This last gear of a reduction turns the output shaft with 5 N m at 50 rpm, driven at 2.5:1 by a hardened 16-tooth pinion (module 0.8, shift +0.3, 20°) on a 22.4 mm centre distance. Measured back from the shaft's collar, the pinion's teeth run from 0 to 9 mm, the shaft is 10.02 mm across to 7 mm and 9.98 beyond, a 3 mm key stands 1.2 mm above it from 1 to 11 mm, and a circlip sits at 12 mm. A housing wall stands 17 mm from the axis, and from 9 mm back a neighbouring wheel leaves only 10 mm of radius; the gears run in grease, and 20,000 are made a year.

At 2.5:1 the wheel has 40 teeth. A shift of −0.3 cancels the pinion's and brings the tips to 33.1 mm, about 0.5 mm inside the wall.

The tooth force is 5 / 0.016 = 313 N. With 8.5 mm of face the root sees about 313 / (8.5 × 0.8) × 3 = 140 MPa, and the toothed rim ends 0.5 mm before the neighbouring wheel begins.

The key and circlip need 12 mm of length, so a hub 18 mm across carries on for 3.5 mm. It clears the neighbour by 1 mm and leaves 2.6 mm of metal over the keyway. The keyway is broached right through, 3.03 mm wide and 1.4 deep, so the key backs up the press fit of the 10 mm bore, which keeps the wheel true.

The steel is 16MnCr5, turned, hobbed and case-hardened, to match the hard pinion. The bore is honed to 10 mm after hardening, which can move it by as much as the 0.02 mm of the press fit.

The part in build123d (millimetres):

```python
"""Output wheel."""

import math
from build123d import *

LEAD_IN = 0.3
PRESSURE_ANGLE = 20
BACKLASH = 0.05  # off each tooth, which is hardened and not ground: 0.6 degrees at the output over the whole reduction
OUTPUT_WHEEL = (0.8, 40, -0.3)
OUTPUT_WHEEL_W = 8.5
OUTPUT_SEAT_D = 10
HUB_D, HUB_L = 18, 3.5  # of the output wheel
KEY_W = 3
KEY_IN_HUB = 1.4
KEY_PLAY = 0.03


def polar(radius, angle):
    return radius * math.cos(math.radians(angle)), radius * math.sin(math.radians(angle))


def tip_d(gear):
    module, teeth, shift = gear
    return module * (teeth + 2 + 2 * shift)


def gear_outline(gear, tip):
    """Involute teeth with rounded roots; one tooth stands on +X."""
    module, teeth, shift = gear
    angle = math.radians(PRESSURE_ANGLE)
    base, root, corner = module * teeth / 2 * math.cos(angle), module * (teeth / 2 - 1.25 + shift), module / 6
    thick = module * (math.pi / 2 + 2 * shift * math.tan(angle)) - BACKLASH

    def half(radius):
        roll = math.acos(min(base / radius, 1))
        return math.degrees(thick / (module * teeth) + math.tan(angle) - angle - math.tan(roll) + roll)

    low = max(base, root + corner)
    radii = [low + (tip / 2 - low) * (k / 4) ** 1.5 for k in range(5)]
    if base > root + 1.5 * corner:
        radii.insert(0, root + corner)
    foot = half(radii[0]) + math.degrees(corner / root)
    with BuildSketch() as outline:
        with BuildLine():
            for k in range(teeth):
                at = 360 * k / teeth
                for side in (-1, 1):
                    Spline([polar(r, at + side * half(r)) for r in radii])
                    ends = [polar(root, at + side * foot), polar(radii[0], at + side * half(radii[0]))]
                    RadiusArc(*ends, side * 1.3 * corner)
                ThreePointArc([polar(tip / 2, at + side * half(tip / 2)) for side in (-1, 0, 1)])
                ThreePointArc([polar(root, at + a) for a in (foot, 180 / teeth, 360 / teeth - foot)])
        make_face()
    return outline.sketch


def turned(points):
    """A solid of revolution about Z, from its half section as (diameter, z)."""
    with BuildPart() as solid:
        with BuildSketch(Plane.XZ):
            Polygon([(d / 2, z) for d, z in points], align=None)
        revolve(axis=Axis.Z)
    return solid.part


def tooth_gaps(gear, tip, start, end):
    """What the hob takes out of a blank."""
    with BuildPart() as gaps:
        with BuildSketch(Plane.XY.offset(start)):
            Circle(tip / 2 + 1)
            add(gear_outline(gear, tip + 0.1), mode=Mode.SUBTRACT)
        extrude(amount=end - start)
    return gaps.part


def wheel_profile(gear, wide, hub=0):
    """The rim, and the hub behind it, as (diameter, z)."""
    tip = tip_d(gear)
    rim = [(tip - 2 * LEAD_IN, 0), (tip, LEAD_IN), (tip, wide - LEAD_IN), (tip - 2 * LEAD_IN, wide)]
    return rim + ([(HUB_D, wide), (HUB_D, wide + hub - LEAD_IN), (HUB_D - 2 * LEAD_IN, wide + hub)] if hub else [])


def wheel(gear, wide, seat, hub=0):
    long, mouth = wide + hub, seat + 2 * LEAD_IN
    with BuildPart() as part:
        add(turned([*wheel_profile(gear, wide, hub), (mouth, long), (seat, long - LEAD_IN), (seat, LEAD_IN), (mouth, 0)]))
        add(tooth_gaps(gear, tip_d(gear), 0, wide), mode=Mode.SUBTRACT)
    return part.part


with BuildPart() as part:
    add(wheel(OUTPUT_WHEEL, OUTPUT_WHEEL_W, OUTPUT_SEAT_D, HUB_L))
    Box(OUTPUT_SEAT_D / 2 + KEY_IN_HUB, KEY_W + KEY_PLAY, OUTPUT_WHEEL_W + HUB_L, align=(Align.MIN, Align.CENTER, Align.MIN), mode=Mode.SUBTRACT)

result = part.part
```
